Needed: the rear half of a tilting camera housing on a toy drone. It closes the housing and keeps the camera and servo inside from moving back.

Datum: middle of the tilt axis; x left, y up, z along the line of sight.

1. The front half ends at z 0, 36 wide and 19 high. It has half journals of 6.6 in diameter, out to x ±19.7, and bosses for 1.4 screws at (14, 4.6) and (-14.4, -5.75).
2. The servo's back is at z -4.7, from x -12.4 to 1.4, 8 high.
3. The camera's back is at z 6.4, 8 x 8 about x 6.6, y 0. Its 0.9 lead leaves at y -0.8.
4. The servo's hub, 4.2 in diameter, leaves along the axis to the right, and all leads to the left.
5. The housing turns by 90° in front of a fixed wall at z -12.6, between cheeks 36.8 apart.
6. Screw heads must not stand out.

Quantity: 100,000 a year.

Since the housing turns in front of a fixed wall, its back is half a cylinder about the tilt axis. With a radius of 9.5 mm it keeps 3.1 mm from the wall at every angle. I mould it in ABS with walls of about 1 mm, parted at the axis, so the half journals with their 4.6 mm bore draw freely.

Two ribs end 0.03 mm behind the servo and hold it in its seat. The camera lies much farther forward, so a slim post reaches through the split to 0.03 mm behind it. The post stands at y 2.4, which keeps it clear of the camera's lead.

The screws go in from behind through deep wells, which hide the heads and leave 1.1 mm of plastic under them. Where a well runs close to the curved rim, its lip would be too thin to mould, so the well is opened there.

With plain round wells, the mould would have steel too thin to last: only 0.17 to 0.35 mm, some 6 mm deep, between the well at x 14 and the end wall, and 0.2 mm between the other well and the rim at the split. So I fill the gaps between the wells and the outer walls with plastic wherever they would be narrower than 0.8 mm. The plastic is up to about 2.9 mm thick there and may leave slight sink marks outside; those on the ends face the cheeks.

The part in CadQuery (millimetres):

```python
"""Pod back."""

import math
import cadquery as cq

SKIN = 1.12
SMALL_SCREW = dict(d=1.4, head=2.7, high=1.15, pilot=1.1, clear=1.7, boss=3.0, sink=3.3)
CHEEK_IN = 18.4
POD_HALF, POD_R, POD_FACE, POD_JOURNAL = 18, 9.5, 13, 6.6
LENS_X = 6.6
CAMERA_BACK = POD_FACE - 6.6
POD_SCREWS = [(14, 4.6), (-14.4, -5.75)]
SERVO = dict(length=16, wide=8, ahead=11.3, inner=1.4, outer=-12.4)


def lean(height, angle):
    return abs(height) * math.tan(math.radians(angle))


def rib(x0, x1, y0, y1, z0, z1, draft=0.6):
    """A rectangle raised from z0 to z1, narrowing by its draft on the way."""
    by = lean(z1 - z0, draft)
    return (
        cq.Workplane("XY", origin=((x0 + x1) / 2, (y0 + y1) / 2, z0))
        .rect(x1 - x0, y1 - y0)
        .workplane(offset=z1 - z0)
        .rect(x1 - x0 - 2 * by, y1 - y0 - 2 * by)
        .loft(ruled=True)
    )


def post(at, d, z0, z1, draft=0.6):
    """A boss or core pin, d across at z0, narrowing toward z1."""
    height = z1 - z0
    cone = cq.Solid.makeCone(d / 2, d / 2 - lean(height, draft), height, cq.Vector(at[0], at[1], z0))
    return cq.Workplane(obj=cone)


def rod(at, d, z0, z1):
    return cq.Workplane("XY", origin=(at[0], at[1], z0)).circle(d / 2).extrude(z1 - z0)


def axle(d, x0, x1):
    plane = cq.Plane(origin=(x0, 0, 0), xDir=(0, 0, 1), normal=(1, 0, 0))
    return cq.Workplane(plane).circle(d / 2).extrude(x1 - x0)


def wheel(x0, x1, r, edge):
    """Half a disc about the tilt axis with bevelled edges, behind it."""
    whole = (
        cq.Workplane("XZ")
        .polyline([(x0, 0), (x0, edge - r), (x0 + edge, -r), (x1 - edge, -r), (x1, edge - r), (x1, 0)])
        .close()
        .revolve(360, (0, 0, 0), (1, 0, 0))
    )
    return whole.intersect(rib(x0, x1, -r - 1, r + 1, 0, -(r + 1), 1))


def half_journals():
    behind = cq.Workplane("XY", origin=(0, 0, -9)).box(60, 18, 9, centered=(True, True, False))
    return axle(POD_JOURNAL, -CHEEK_IN - 1.3, CHEEK_IN + 1.3).intersect(behind)


def pod_well(at, grow):
    return post(at, SMALL_SCREW["sink"] + 0.2 + 2 * grow, -11, -1.1 + 1.1 * grow / 0.9)


def well_notch(at):
    """Opens a well's thin lip toward the pod's rim."""
    (x, y), lip = at, abs(at[1]) + SMALL_SCREW["sink"] / 2 + 1.1
    return rib(x - 1.4, x + 1.4, *sorted((y, math.copysign(12, y))), -11, -math.sqrt(POD_R ** 2 - lip ** 2))


def well_fills(at):
    """Join a well to the end wall and the rim, where the mould's steel between them would be thinner than 0.8."""
    (x, y), half = at, SMALL_SCREW["sink"] / 2 + 0.7
    end, rim = math.copysign(POD_HALF, x), math.copysign(POD_R, y)
    top = -math.sqrt(max((POD_R - 1) ** 2 - (abs(y) + half + 1.1) ** 2, 0))  # the rim curves in toward the well
    return [
        rib(*sorted((x, end)), y - half, y + half, -11, 0),
        rib(*sorted((x - math.copysign(half, x), end)), *sorted((y, rim)), -11, top),
    ]


def make_pod_back():
    inside = wheel(-POD_HALF + 0.5, POD_HALF - 0.5, POD_R - 0.5, 1)
    bore = axle(POD_JOURNAL - 2, -25, 25)
    pod = (
        wheel(-POD_HALF, POD_HALF, POD_R, 1.2)
        .union(half_journals())
        .cut(wheel(-POD_HALF + SKIN, POD_HALF - SKIN, POD_R - 1, 0.8))
        .cut(bore)
    )

    # Screw wells, and the ribs and post that keep servo and camera from moving back
    for at in POD_SCREWS:
        pod = pod.union(pod_well(at, 0.9).intersect(inside).cut(bore))
        for fill in well_fills(at):
            pod = pod.union(fill.intersect(inside))
        pod = pod.cut(pod_well(at, 0)).cut(well_notch(at)).cut(rod(at, SMALL_SCREW["clear"], -2, 1))
    for x in (-9, -1):
        stop = rib(x - 0.65, x + 0.65, -3.5, 3.5, -10, SERVO["ahead"] - SERVO["length"] - 0.03)
        pod = pod.union(stop.intersect(inside))
    outside = cq.Workplane("XY", origin=(0, 0, -12)).box(40, 24, 12, centered=(True, True, False)).cut(inside)
    return pod.union(post((LENS_X, 2.4), 2.2, -10, CAMERA_BACK - 0.03).cut(outside))


result = make_pod_back()
```
